- Closes the front end of a sheet metal hood on a conveyor deck, and holds that end of the hood down.
- Datum: the deck's top face, the hood's outer wall, and the wall's outer face.
- The hood is 2 mm steel sheet and butts against the inside, 2 mm in from the datum face. Its outline, in from the outer wall and up from the deck: 0 and 0, 0 and 86, 378 and 60, 396 and 42. Its two bends are rounded to 6 mm outside.
- The hood comes off for work on the chain below, so it must unscrew from above. The deck is 3 mm sheet with two 7.5 mm holes, and the M6 threads sit in a flange right under it: 18 outside the datum face, 120 and 335 in from the outer wall, placed to within 0.5 mm.
- The deck ends 48 outside the datum face.
- No load but a knock or a leaning hand. Occasional washing. Six a year.

One fold does both jobs: an upright wall shuts the hood, and a foot holds it down. I use the hood's own 2 mm S235, so the two weld evenly and are painted as one.

The wall's upper edge follows the hood's outline from 86 down to 60 and along the sloping lip, and is rounded to 6 mm at the two bends, as the hood is. A sharp corner would stand 2.8 mm proud at the outer wall, where a hand can catch it, and 0.4 mm at the lip. The hood's sheet butts against its inner face, and the corner is welded from outside. Under the lip the wall runs on to 406, 10 mm past the lip's end, to cover the side of the gap there.

The foot points outward, where a screwdriver can reach it from above with the hood in place. It is 32 wide, which leaves 14 mm beyond the screws' centres and stays 16 short of the deck's edge. Its two holes are 7.5 mm for M6 screws. The 0.75 mm of play all round takes up the threads' tolerance and a little pull from welding.

The model, in CadQuery:

```python
"""Front cover end."""

import math

import cadquery as cq

LOOSE = {5: 6, 6: 7.5, 8: 10, 10: 12, 12: 14.5, 16: 18.5}  # in sheet, and between weldments
PANEL_T = 2
DECK_SCREW_Y = 668
COVER_X, COVER_Y, COVER_H, COVER_LIP, COVER_FOOT, COVER_SCREW_X = (-1110, -732), (-650, 750), (86, 60), 18, 32, (-990, -775)
COVER_SCREW_OUT = DECK_SCREW_Y + COVER_Y[0]

COVER_SECTION = [(COVER_X[1] - COVER_X[0] + COVER_LIP, COVER_H[1] - COVER_LIP), (COVER_X[1] - COVER_X[0], COVER_H[1]), (0, COVER_H[0]), (0, 0)]


def make_front_cover_end():
    """An end wall of the sloping cover; its foot points out along y."""
    wide = COVER_SECTION[0][0] + 10
    bend = 2 * PANEL_T  # outer radius
    diagonal = math.sqrt(0.5)

    wall = (
        cq.Workplane("XZ")
        .polyline([(0, bend), (wide, bend), (wide, 14), *COVER_SECTION[:3]])
        .close()
        .extrude(-PANEL_T)
        .edges("|Y")
        .filter(lambda e: e.Center().z > COVER_H[1] - 1)
        .fillet(4 + PANEL_T)  # flush with the cover's bends
    )

    foot = (
        cq.Workplane("YZ")
        .moveTo(-COVER_FOOT, 0)
        .lineTo(PANEL_T - bend, 0)
        .threePointArc((PANEL_T - bend + bend * diagonal, bend - bend * diagonal), (PANEL_T, bend))
        .lineTo(0, bend)
        .threePointArc((PANEL_T - bend + PANEL_T * diagonal, bend - PANEL_T * diagonal), (PANEL_T - bend, PANEL_T))
        .lineTo(-COVER_FOOT, PANEL_T)
        .close()
        .extrude(wide)
    )

    holes = (
        cq.Workplane("XY")
        .pushPoints([(x - COVER_X[0], -COVER_SCREW_OUT) for x in COVER_SCREW_X])
        .circle(LOOSE[6] / 2)
        .extrude(PANEL_T)
    )
    return wall.union(foot).cut(holes)


result = make_front_cover_end()
```
